Background: a two-phase hybrid stepper with 1.8° steps, in a 42 mm square frame. Its stator is a stack 7.5 mm high, and this is the sheet that repeats through it, 14 to a motor and 42,000 a year. A separate end sheet is the fifteenth.
- Rotor: 25.9 mm across, 50 teeth at 7.2° pitch. The air gap is 0.05 mm.
- End caps grip the stack at its four corners in a 50 mm bore.
- Four M3 screws run through on a 31 mm square.
- Each phase has 280 turns of 0.25 mm wire, wound in place by needle, on plastic liners about 0.9 mm thick.
- The field alternates at up to 333 Hz.
- Sheets must stay in line as a pack before the caps hold them.

Eight poles stand 45° apart, which is 6.25 rotor pitches, so neighbouring poles are a quarter pitch out of step, as two phases need. Each pole has six teeth at the rotor's 7.2° pitch, round a 26 mm bore.

The pole necks are 3.5 mm wide. Each neck's flux splits both ways into the yoke, which needs half that width with one phase on. With both on at 0.71 of their peak current, the shares of two neighbours add up to 0.71 of a neck's peak flux, which needs 2.47 mm. The yoke has 2.25 mm at its thinnest, along the sides, so it runs up to 10% denser than the necks. These should peak no higher than about 1.35 T, which puts the yoke at 1.49 T, as M400-50A begins to saturate at about 1.5 T. Round each screw hole the yoke has more: 2.02 mm inside the hole and 1.47 mm outside. Slot mouths of 1.4 mm let the winding needle in. The corners are arcs of 49.985 mm for the caps, with 3.2 mm screw holes inside them.

At 42,000 a year, stamping is the obvious process, and M400-50A in 0.5 mm keeps eddy losses low at 333 Hz. Eight half-sheared pegs, 1.5 mm across and 0.25 mm high, nest in the next sheet's pits, so the stack leaves the die as one pack. They sit in the corners, outside the winding slots. The end sheet is pierced there and takes the last pegs. The die leaves the bore a few hundredths small, and it is honed to 26 mm in the pack, as stamped edges alone would not keep the 0.05 mm air gap even.

The part in build123d (millimetres):

```python
"""Stator lamination."""

from functools import cache
from math import cos, radians, sin, sqrt
from build123d import *

BODY = 42
BOLT_SQUARE = 31  # NEMA 17
BOLT_HOLE_D = 3.2
SLIP = 0.015  # play of a pilot in its bore
REGISTER_D = 50
SHEET = 0.5
POLES, POLE_TEETH, ROTOR_TEETH = 8, 6, 50
STATOR_BORE = 26
SHOE_D = 29.2
POLE_W = 3.5
YOKE = 37.5
SLOT_MOUTH = 1.4
LOCK_D, LOCK_H, LOCK_CIRCLE, LOCK_SPREAD = 1.5, 0.25, 44, 14  # half-sheared pegs that hold the stack in line
TOOTH_GAP, TOOTH_FLOOR, TOOTH_DEPTH = 1.08, 0.9, 0.7  # the teeth take a third of the pitch
UP = (Align.CENTER, Align.CENTER, Align.MIN)
OUTWARD = (Align.MIN, Align.CENTER)


def polar(r, angle):
    return r * cos(radians(angle)), r * sin(radians(angle))


def circle_of(d, count, start=0):
    return [polar(d / 2, start + 360 * k / count) for k in range(count)]


BOLTS = circle_of(BOLT_SQUARE * sqrt(2), 4, 45)
LOCKS = circle_of(LOCK_CIRCLE, 4, 45 - LOCK_SPREAD) + circle_of(LOCK_CIRCLE, 4, 45 + LOCK_SPREAD)


def on_top(points, z):
    return [Location((x, y, z)) for x, y in points]


def octagon(across, blend=0, z=0):
    with BuildSketch(Plane.XY.offset(z)) as outline:
        RegularPolygon(across / 2, POLES, major_radius=False, rotation=180 / POLES)
        if blend:
            fillet(outline.vertices(), blend)
    return outline.sketch


def winding_slots(lining=0, z=0):
    """The eight spaces between the poles, inside a lining of that thickness."""
    with BuildSketch(Plane.XY.offset(z)) as slots:
        add(octagon(YOKE - 2 * lining))
        Circle(SHOE_D / 2 + lining, mode=Mode.SUBTRACT)
        with PolarLocations(0, POLES):
            Rectangle(BODY / 2, POLE_W + 2 * lining, align=OUTWARD, mode=Mode.SUBTRACT)
    return slots.sketch


def slot_mouths(width, z=0):
    with BuildSketch(Plane.XY.offset(z)) as mouths:
        with PolarLocations(SHOE_D / 2, POLES, 180 / POLES):
            Rectangle(4, width)
    return mouths.sketch


def pole_gap_angles():
    """The teeth on the poles have the rotor's pitch."""
    return [360 * pole / POLES + (k - POLE_TEETH / 2) * 360 / ROTOR_TEETH for pole in range(POLES) for k in range(1, POLE_TEETH)]


def tooth_gaps(d, way, angles):
    """Tapered gaps that run outward (1) or inward (-1) from a diameter, and start a little before it."""
    mouth, floor = d / 2 - way * TOOTH_DEPTH / 2, d / 2 + way * TOOTH_DEPTH
    mouth_w = TOOTH_GAP + (TOOTH_GAP - TOOTH_FLOOR) / 2
    corners = [(mouth, -mouth_w / 2), (floor, -TOOTH_FLOOR / 2), (floor, TOOTH_FLOOR / 2), (mouth, mouth_w / 2)]
    with BuildSketch() as gaps:
        with Locations(*[Rotation(0, 0, angle) for angle in angles]):
            Polygon(*corners[::way], align=None)
    return gaps.sketch


@cache
def stator_blank():
    with BuildPart() as lamination:
        with BuildSketch():
            Rectangle(BODY, BODY)
            Circle((REGISTER_D - SLIP) / 2, mode=Mode.INTERSECT)
            Circle(STATOR_BORE / 2, mode=Mode.SUBTRACT)
            add(tooth_gaps(STATOR_BORE, 1, pole_gap_angles()), mode=Mode.SUBTRACT)
            with Locations(*BOLTS):
                Circle(BOLT_HOLE_D / 2, mode=Mode.SUBTRACT)
        extrude(amount=SHEET)
        extrude(winding_slots(), SHEET, dir=(0, 0, 1), mode=Mode.SUBTRACT)
        extrude(slot_mouths(SLOT_MOUTH), SHEET, mode=Mode.SUBTRACT)
    return lamination.part


blank = stator_blank()
places = LOCKS

with BuildPart() as lamination:
    add(blank)
    with Locations(*on_top(places, SHEET)):
        Cylinder(LOCK_D / 2, LOCK_H, align=UP)
    with Locations(*places):
        Cylinder(LOCK_D / 2, LOCK_H, align=UP, mode=Mode.SUBTRACT)

result = lamination.part
```
